- Job: weather cover over a drone's avionics. Satellite and radio signals must pass through it. It lifts off for service.
- Datum: the rim of the bowl below, height 0, radius 183.5 mm.
- Eight arm collars, every 45° from 0°: 65 mm wide with 11 mm corners, tops at 34 mm, reaching 188.5 mm out.
- On each collar's top edge, two screw heads 9.5 mm across, 177 mm out and 13 mm either side of the arm's centre.
- Two posts with M4 threads end 181 mm out, 11 mm up, at 22.5° and 157.5°.
- Four snap catches, shaped to the cover's inside, are bonded in at 67.5°, 112.5°, 247.5° and 292.5°.
- Inside, on soft mounts: a receiver 60 mm across, top at 147 mm, and an aerial reaching 68 mm out, top at 137 mm.
- Outdoors in sun and showers; 20 a year.
- Height limit: 235 mm.

A cover that passes radio and stands in the sun suggests ASA. At 20 a year I thermoform it over one male tool, with a 1.3 mm wall, and paint it.

The shape is a crown of 200 mm radius running into a shoulder of 160 mm. It rises 160 mm from its rim and leaves about 10 mm above both receiver and aerial, so they can move on their mounts. At the rim the wall still leans in by almost 3°, which lets it come off the tool.

Eight routed notches clear the collars by 0.5 mm. The wall comes down right over the outer screw heads, so each notch has two scallops of 5.5 mm radius. Two 4.5 mm holes take the screws into the posts. The catches seat the rest of the rim.

The part in build123d (millimetres):

```python
"""Dome. The brief's datum, the bowl's rim, is at z = 215 here; the dome's own rim is 1 mm above it."""

import math
from build123d import *

ARM_COUNT = 8
ARM_PITCH = 360 / ARM_COUNT
CLEAR = {2.5: 2.9, 3: 3.4, 4: 4.5, 5: 5.5, 6: 6.6}
PLATE_T = 2
UPPER_Z = 247
PLATE_R = 164
POST_GAP = 26
COLLAR_START, COLLAR_END, COLLAR_W, COLLAR_Z0, COLLAR_R = 170, 188.5, 65, 184.5, 11
DOME_RIM_Z, DOME_TOP, CROWN_R, SHOULDER_R, SHOULDER_X = 216, 376, 200, 160, 24
DOME_WALL = 1.3
NOTCH_GAP, SCALLOP_R = 0.5, 5.5
DOME_SCREW_Z = 226
UPPER_TOP = UPPER_Z + PLATE_T
COLLAR_H, COLLAR_Z = UPPER_TOP - COLLAR_Z0, (UPPER_TOP + COLLAR_Z0) / 2
BETWEEN = ARM_PITCH / 2
DOME_CROWN = Vector(0, DOME_TOP - CROWN_R)
DOME_SHOULDER = DOME_CROWN + Vector(SHOULDER_X, math.sqrt((CROWN_R - SHOULDER_R) ** 2 - SHOULDER_X ** 2))


def dome_radius(z, inset=0.0):
    """The radius of the dome's shoulder at height z, or of a face that far inside it."""
    return SHOULDER_X + math.sqrt((SHOULDER_R - inset) ** 2 - (z - DOME_SHOULDER.Y) ** 2)


GAPS = [Rot(0, 0, BETWEEN + k * ARM_PITCH) for k in range(ARM_COUNT)]
DOME_FIXINGS = [GAPS[0], GAPS[3]]


def dome_body(inset=0.0, skirt=0.0):
    """The dome as a solid, a crown and a shoulder arc, drawn in by inset and lengthened downward by skirt."""
    rim_z, r = DOME_RIM_Z - skirt, SHOULDER_R - inset
    rim = Vector(dome_radius(rim_z, inset), rim_z)
    knee, top = DOME_SHOULDER + (DOME_SHOULDER - DOME_CROWN).normalized() * r, Vector(0, DOME_TOP - inset)
    with BuildPart() as body:
        with BuildSketch(Plane.XZ):
            with BuildLine():
                RadiusArc(top, knee, CROWN_R - inset)
                RadiusArc(knee, rim, r)
                Polyline(rim, (0, rim_z), top)
            make_face()
        revolve(axis=Axis.Z)
    return body.part


def notch(scalloped):
    """What dome and bowl leave free round a collar; the dome also clears the two screw heads."""
    with BuildSketch(Plane.YZ.offset(COLLAR_START)) as outline:
        with Locations((0, COLLAR_Z)):
            RectangleRounded(COLLAR_W + 2 * NOTCH_GAP, COLLAR_H + 2 * NOTCH_GAP, COLLAR_R + NOTCH_GAP)
        if scalloped:
            with Locations((0, UPPER_TOP)), GridLocations(POST_GAP, 0, 2, 1):
                Circle(SCALLOP_R)
    with BuildPart() as cutter:
        extrude(outline.sketch, COLLAR_END - COLLAR_START)
    return cutter.part


with BuildPart() as dome:
    add(dome_body())
    add(dome_body(DOME_WALL), mode=Mode.SUBTRACT)
    with PolarLocations(0, ARM_COUNT):
        add(notch(True), mode=Mode.SUBTRACT)
    # two screws behind the side arms lock it on
    with Locations(*[gap * Pos(COLLAR_END, 0, DOME_SCREW_Z) * Rot(0, 90, 0) for gap in DOME_FIXINGS]):
        Hole(CLEAR[4] / 2, COLLAR_END - PLATE_R)

result = dome.part
```
